A RAID card's battery module needs a case for its pack: a 50.6×61.6×1.2 mm board with a 42×59×4.5 mm cell 0.4 mm beneath, centred at y 0.3, on 1.5 mm foam squeezed by 0.5 mm. From the centre of the board's top face, a tongue leaves the +y end over x -25.3 to 5.7; 2.2 mm spigots reach 2 mm down, inside 4.3 mm round ears, at (-23.5, 30), (23.5, 28.8) and (23.5, -24.7); parts rise 2.7 mm under a 0.2 mm film, whose flaps hang 5.9 mm down the walls over x ±24.5 at -y, x 8.4 to 24.4 at +y, y -29.7 to 27.3 at -x and y -22 to 26 at +x; a 52.2×58×0.1 mm label lies underneath, at most 8.47 mm down. The 50,000 a year see 20 N of plugging and pulling at 40 °C, need UL 94 V-0, must open with hand tools and suit tooling without side slides.

The pack needs stops above and below, and a way out again. I mould a tray in PC-ABS V-0, with 1.3 mm walls, 0.5° of draft and 1.1 mm of floor over the label. Its underside lies 8.3 mm below the datum and its rim 2.8 mm above, clear of the parts.

Four hooks, 5 mm wide, overlap the board's long edges by 0.4 mm, and the foam holds the board up against them. A window through the floor under each hook lets a fixed blade of the mould form it without slides; later a hand blade releases it there. The label covers the windows.

Four ribs end 0.3 mm below the board to take the plugging force, and stand 0.3 mm from the cell's sides. The end wall opens for the tongue, and the walls are hollowed round the ears. The flap recesses start at the parting line and run up to the rim, so they leave the mould freely.

The part in CadQuery (millimetres):

```python
"""Case. Origin: middle of its underside; the brief's datum, the centre of the board's top face, is at z = 8.3 (BOARD_TOP)."""

from math import radians, tan
import cadquery as cq

CASE_W, CASE_L, CASE_H, CASE_R = 53.6, 64.6, 11.1, 1
WALL, FLOOR, DRAFT, INNER_R, FOOT_R = 1.3, 1.2, 0.5, 0.35, 0.4
SEAM = 5  # foot of the recesses for the film's flaps, where the mould parts
CHEEK_X, CHEEK_OUT = 7.4, 3.1  # the two fins that guard the board's tongue are a full wall thick
RIB_T, RIB_PLAY, RIB_Y = 1.1, 0.3, (-21, 21)  # locate the cell, and stop the insulated board 0.15 below the hooks
HOOK_W, HOOK_OUT, HOOK_LAND, HOOK_Y = 5, 0.6, 0.4, (-9, 9)  # the long walls give 0.4 as the board passes
HOOK_WINDOW, SHUT_OFF = 1.2, 3  # the mould's way to a hook's underside, and a blade's to release it
LABEL_W, LABEL_L, LABEL_T, LABEL_R, LABEL_PLAY = 52.2, 58, 0.1, 2, 0.1  # covers the hooks' windows
PLAY = 0.2
CELL_W = 42
CELL_T = 4.5
PAD_T, PAD_SQUEEZE = 1.5, 0.5  # soft foam, 10 kPa at this squeeze: 7 N, close to the walls
SPACER_T = 0.25
INSULATOR_T = 0.15
CELL_Z = FLOOR + PAD_T - PAD_SQUEEZE
BOARD_T, BOARD_R = 1.2, 0.5
BOARD_Z = CELL_Z + CELL_T + SPACER_T + INSULATOR_T
BOARD_TOP = BOARD_Z + BOARD_T  # 2.8 under the film, for capacitors of 2.7
STOP_Z = BOARD_Z - RIB_PLAY
POST_X = 23.5
POSTS = [(-POST_X, 30), (POST_X, 28.8), (POST_X, -24.7)]
POST_D = 3.5
SPIGOT_L = 2
EAR_R, EAR_PLAY = 2.15, 0.15  # the board bulges round each post, into a hollow of the wall
FILM_T = 0.2
FILM_R = 0.2
FILM_W, FILM_L = CASE_W - 2 * (FILM_T + FILM_R), CASE_L - 2 * (FILM_T + FILM_R)  # between the folds
FLAPS = [((0, -FILM_L / 2), (0, -1), 49), ((FILM_W / 2, 2), (1, 0), 48),  # middle of the fold, way out, length
         ((16.4, FILM_L / 2), (0, 1), 16), ((-FILM_W / 2, -1.2), (-1, 0), 57)]


def fold_plane(middle, out, z):
    """Section through a fold of the film: x points out over the wall, y up from the rim."""
    return cq.Plane((*middle, z), (*out, 0), (out[1], -out[0], 0))


def hook_windows():
    """The four passages through the floor in which the mould reaches the hooks."""
    inner = CASE_W / 2 - WALL - (CASE_H - BOARD_TOP) * tan(radians(DRAFT))
    windows = cq.Workplane("XY")
    for side in (-1, 1):
        for y in HOOK_Y:
            window = cq.Workplane("XY")
            for z in (0, BOARD_TOP):
                lean, shut = ((BOARD_TOP - z) * tan(radians(a)) for a in (DRAFT, SHUT_OFF))
                window = (
                    window.workplane(offset=z)
                    .moveTo(side * (inner + (lean - shut - HOOK_WINDOW) / 2), y)
                    .rect(HOOK_WINDOW + lean + shut, HOOK_W + 2 * shut)
                )
            windows = windows.union(window.loft())
    return windows


inner_w, inner_l = CASE_W - 2 * WALL, CASE_L - 2 * WALL
windows = hook_windows()
pocket = (
    cq.Workplane("XY", origin=(0, 0, CASE_H))
    .placeSketch(cq.Sketch().rect(inner_w, inner_l).vertices().fillet(BOARD_R))
    .extrude(FLOOR - CASE_H, taper=DRAFT)
)
# ribs
rib_l = inner_w - CELL_W - 2 * RIB_PLAY
rib_lean = STOP_Z * tan(radians(DRAFT))
rib = (
    cq.Workplane("XY")
    .slot2D(rib_l + 2 * rib_lean, RIB_T + 2 * rib_lean)
    .workplane(offset=STOP_Z)
    .slot2D(rib_l, RIB_T)
    .loft()
)
for side in (-1, 1):
    for y in RIB_Y:
        pocket = pocket.cut(rib.translate((side * inner_w / 2, y, 0)))
pocket = pocket.edges("<Z").fillet(INNER_R)

outline = (
    cq.Workplane("XY", origin=(0, 0, SEAM))
    .moveTo(-CASE_W / 2, CASE_L / 2 + CHEEK_OUT)
    .lineTo(-CASE_W / 2, -CASE_L / 2 + CASE_R)
    .tangentArcPoint((CASE_R, -CASE_R))
    .lineTo(CASE_W / 2 - CASE_R, -CASE_L / 2)
    .tangentArcPoint((CASE_R, CASE_R))
    .lineTo(CASE_W / 2, CASE_L / 2 - CASE_R)
    .tangentArcPoint((-CASE_R, CASE_R))
    .lineTo(CHEEK_X, CASE_L / 2)
    .lineTo(CHEEK_X, CASE_L / 2 + CHEEK_OUT)
    .lineTo(CHEEK_X - WALL, CASE_L / 2 + CHEEK_OUT)
    .lineTo(CHEEK_X - WALL, CASE_L / 2)
    .lineTo(-CASE_W / 2 + WALL, CASE_L / 2)
    .lineTo(-CASE_W / 2 + WALL, CASE_L / 2 + CHEEK_OUT)
    .close()
)
foot = outline.extrude(SEAM, taper=DRAFT).mirror("XY", (0, 0, SEAM))
case = outline.toPending().extrude(CASE_H - SEAM, taper=DRAFT).union(foot)
case = case.edges("<Z").fillet(FOOT_R).cut(pocket)
# opening for the tongue, and a notch in its sill for a post's spigot
left = WALL - (CASE_W + PLAY) / 2
for z, right in ((STOP_Z, CHEEK_X - WALL + PLAY / 2), (BOARD_TOP - SPIGOT_L - 2 * RIB_PLAY, POST_D / 2 - POST_X)):
    case = case.cut(
        cq.Workplane("XY", origin=((left + right) / 2, CASE_L / 2, z))
        .rect(right - left, 2 * (CHEEK_OUT + PLAY))
        .extrude(CASE_H, taper=-DRAFT)
    )
# hollows for the board's ears
case = case.cut(
    cq.Workplane("XY", origin=(0, 0, STOP_Z))
    .pushPoints(POSTS)
    .circle(EAR_R + EAR_PLAY)
    .extrude(CASE_H, taper=-DRAFT)
)
# hooks, with a long lead-in
rise = CASE_H - BOARD_TOP
for side in (-1, 1):
    for y in HOOK_Y:
        case = case.union(
            cq.Workplane(cq.Plane((side * inner_w / 2, y, BOARD_TOP), (side, 0, 0), (0, -side, 0)))
            .polyline([(-HOOK_OUT, 0), (PLAY, 0), (PLAY, rise), (0, rise), (-HOOK_OUT, HOOK_LAND)])
            .close()
            .extrude(HOOK_W / 2, both=True)
        )
case = case.cut(windows)
# recesses for the film's flaps
drop = CASE_H - SEAM
top = FILM_R - drop * tan(radians(DRAFT))
for middle, out, length in FLAPS:
    case = case.cut(
        cq.Workplane(fold_plane(middle, out, CASE_H))
        .polyline([(FILM_R, -drop), (WALL, -drop), (WALL, 0), (top - FILM_R / 2, 0), (top, -FILM_R / 2)])
        .close()
        .extrude(length / 2 + PLAY, both=True)
    )
# recess for the label
case = case.cut(
    cq.Workplane("XY")
    .box(LABEL_W + 2 * LABEL_PLAY, LABEL_L + 2 * LABEL_PLAY, LABEL_T, centered=(True, True, False))
    .edges("|Z")
    .fillet(LABEL_R)
)

result = case
```
